Please design the hollow rotor shaft of a robot's large joint; we need 800 a year. It links motor, brake and gear input, at up to 3220 rpm and 16 N m.

Datum: rear face of the front bearing, plus toward the gear. Along the shaft:

- front bearing 50 × 65 × 7 at 0 to 7, held both ways; a 1.5 mm flat-wire snap ring fits in front
- grease seal 48 × 62 × 8 at 12 to 20
- gear cam: 48 mm pilot bore at 41.7 to 44.7, six M4 screws on a 40.5 mm circle, reaching 6 mm into the shaft
- magnet ring, bore 72, at −46.2 to −7.2
- rear bearing 40 × 52 × 7 at −58.9 to −51.9
- brake disc, bore 39 with flats 37 apart, at −70.5 to −66.5; it must float axially
- encoder ring, bore 36, 7 long, ending at −90.9

A 31 mm tube passes through without touching. The cam must run within 0.03 mm of the gear's axis.

Torque hardly matters: 16 N m in the 48 mm nose with its 33 mm bore gives about 1 MPa. The seal's track and the fits decide. I take 42CrMo4, turned, induction hardened to 55 HRC under the seal, and ground on the seats of seal, cam, bearings and encoder ring in one holding, so that cam pilot and bearings share an axis.

The 33 mm bore leaves 1 mm all round the inner tube. The nose is 48.01 mm, 2 mm smaller than the front bearing's seat, so bearing and snap ring pass over the track without scratching it. The front bearing sits between a 54 mm shoulder and the snap ring's groove, with a land of 2.4 mm beyond.

A 76 mm collar stops the magnet ring, which is bonded on 71.96 mm. Two flats 36.96 mm apart drive the brake disc and let it slide. The six M4 threads lie midway in the nose's 7.5 mm wall. Overall length is 135.6 mm.

The part in CadQuery (millimetres):

```python
"""Shoulder rotor shaft. z = 0 is the joint's origin; the brief's datum, the rear face of the front bearing, lies at z = 43.83, and +z points toward the gear."""

import math
import cadquery as cq

SLIP = 0.07  # off a spigot's diameter
PILOT = 0.01  # on the spigots that centre gear, cam and rear plate, k5 and tapped home: the wave generator runs within 0.03 of the gear's axis
RING_FIT = 0.02  # off the seats of encoder rings
SEAT_BOND = 0.04  # room for retaining compound on a seat
PRESS = 0.01
LEAD_IN = 0.5
PITCH = 0.7  # M4
BEARING_WIDTH = 7
BEARING_SHOULDER = 1.5  # behind the front bearing's outer ring: it takes the wave generator's pull
CAP_SUNK, CAP_NIP = 0.7, 0.03  # the bearing cap clamps that ring against the shoulder
COIL_GAP = 1.2  # at both ends of the potted windings
BRAKE_FLOAT = 1  # the shaft's shoulder lies this far behind the brake's friction face, so that the disc floats and may wear
SNAP_GROOVE, SNAP_LAND = 1.6, 2.4  # the snap ring holds the rotor against the wave generator's pull
SEAL_FLOOR = SNAP_GROOVE + SNAP_LAND + 1  # from the front bearing to the rotor's seal, where the shaft has stepped down to that seal's track
REAR_SPIGOT = 3
READ_HEAD = 2.5  # high
READ_GAP = 0.5  # set with a shim, then held by the ring's set screw
RING_HIGH, RING_SETTING = 7, 0.8  # encoder rings; setting: their room to slide
WAVE_SCREWS = 6

# The arm's kit
shaft_bore, nose_d = 33, 48
front_bearing, rear_bearing = (50, 65), (40, 52)
snap_groove_d = 48.8
wave_pcd, wave_screw, wave_floor, wave_pilot = 40.5, (4, 12), 6, 3
plate, post = 9, 30
ring_bore = 36

# The shoulder's gear, motor and brake
front = 92
gear_screw, gear_high, gear_long, gear_spline = 6, 34, 51, 17
motor_stack, motor_coil, motor_bore = 35, 6.5, 72
brake_flange, brake_bore, brake_flats = 2.5, 39, 37

# Places along the joint's axis, from the output back to the encoder ring
gear_seat = front - 0.5 - gear_screw - gear_high
gear_face = gear_seat + gear_long
shaft_nose = gear_face - gear_spline + wave_pilot
bearing_cap = gear_seat - CAP_SUNK
bearing_front = bearing_cap + CAP_NIP
bearing_back = bearing_front - BEARING_WIDTH
rotor_seal_floor = bearing_cap + SEAL_FLOOR
case_floor = bearing_cap - BEARING_WIDTH - BEARING_SHOULDER
stack_front = case_floor - COIL_GAP - motor_coil
stack_back = stack_front - motor_stack
plate_front = stack_back - motor_coil - COIL_GAP
plate_back = plate_front - REAR_SPIGOT - plate
motor_ring = plate_back - post + READ_HEAD + READ_GAP  # the face that is read
brake_hub = plate_back - brake_flange + BRAKE_FLOAT


def chamfered(outline):
    """The corners (radius, z) of an outline; a third number chamfers that corner."""
    points = []
    for k, (r, z, *cut) in enumerate(outline):
        if not cut:
            points.append((r, z))
            continue
        for other in (outline[k - 1], outline[(k + 1) % len(outline)]):
            share = cut[0] / math.dist((r, z), other[:2])
            points.append((r + (other[0] - r) * share, z + (other[1] - z) * share))
    return points


def turned(outline):
    """An outline (radius, z), revolved about z."""
    return cq.Workplane("XZ").polyline(chamfered(outline)).close().revolve(360, (0, 0), (0, 1))


def inner_ring_d(bearing):
    return bearing[0] + 0.28 * (bearing[1] - bearing[0])


# The seats of the shaft, ground in one holding. The first is the seal's track, hardened to 55 HRC, and runs on into the cam's pilot;
# the front bearing and its snap ring pass over it without touching.
nose = (nose_d + PILOT) / 2
front_seat = (front_bearing[0] + PRESS) / 2
rear_seat = (rear_bearing[0] + PRESS) / 2
ring = (ring_bore - RING_FIT) / 2

front_stop, rear_stop = math.floor(inner_ring_d(front_bearing)) / 2, math.floor(inner_ring_d(rear_bearing)) / 2
magnets, collar, collar_front = (motor_bore - SEAT_BOND) / 2, motor_bore / 2 + 2, case_floor - COIL_GAP
bore, hub = shaft_bore / 2, (brake_bore - SLIP) / 2
lead = bearing_cap + SNAP_GROOVE + SNAP_LAND
ring_front = motor_ring + RING_HIGH + RING_SETTING

shaft = turned([
    (bore, shaft_nose, 0.3), (nose, shaft_nose, 0.3), (nose, rotor_seal_floor),
    (front_seat, lead), (front_seat, bearing_back), (front_stop, bearing_back),
    (front_stop, collar_front), (collar, collar_front, 0.3), (collar, stack_front + 2, 0.3), (magnets, stack_front + 2),
    (magnets, stack_back - 2, LEAD_IN), (rear_stop, stack_back - 2), (rear_stop, plate_front),
    (rear_seat, plate_front), (rear_seat, brake_hub, 0.2),
    (hub, brake_hub), (hub, ring_front), (ring, ring_front), (ring, motor_ring, 0.3), (bore, motor_ring, 0.3),
])

# Threads that are whole to the given depth, with the tap's run-out and the drill's chip room behind them
size, length = wave_screw
thread = length - wave_floor
drill = (size - PITCH) / 2
tap_depth, depth = thread + 2 * PITCH, thread + 4 * PITCH
cutter = turned([
    (0, 0.2), (size / 2, 0.2), (size / 2, -tap_depth), (drill, -tap_depth), (drill, -depth), (0, -depth - 0.36 * drill),
]).val()
holes = (
    cq.Workplane("XY", origin=(0, 0, shaft_nose))
    .polarArray(wave_pcd / 2, 0, 360, WAVE_SCREWS)
    .eachpoint(lambda place: cutter.moved(place), True)
)
shaft = shaft.cut(holes)

snap_groove = (
    cq.Workplane("XY", origin=(0, 0, bearing_front))
    .circle(motor_bore / 2)
    .circle(snap_groove_d / 2)
    .extrude(SNAP_GROOVE)
)
shaft = shaft.cut(snap_groove)

# flats, on which the brake's disc floats
flats = (
    cq.Workplane("XY", origin=(0, 0, motor_ring))
    .rarray(2 * (brake_flats / 2 - 0.02 + 5), 1, 2, 1)
    .rect(10, brake_bore)
    .extrude(brake_hub - motor_ring)
)
result = shaft.cut(flats)
```
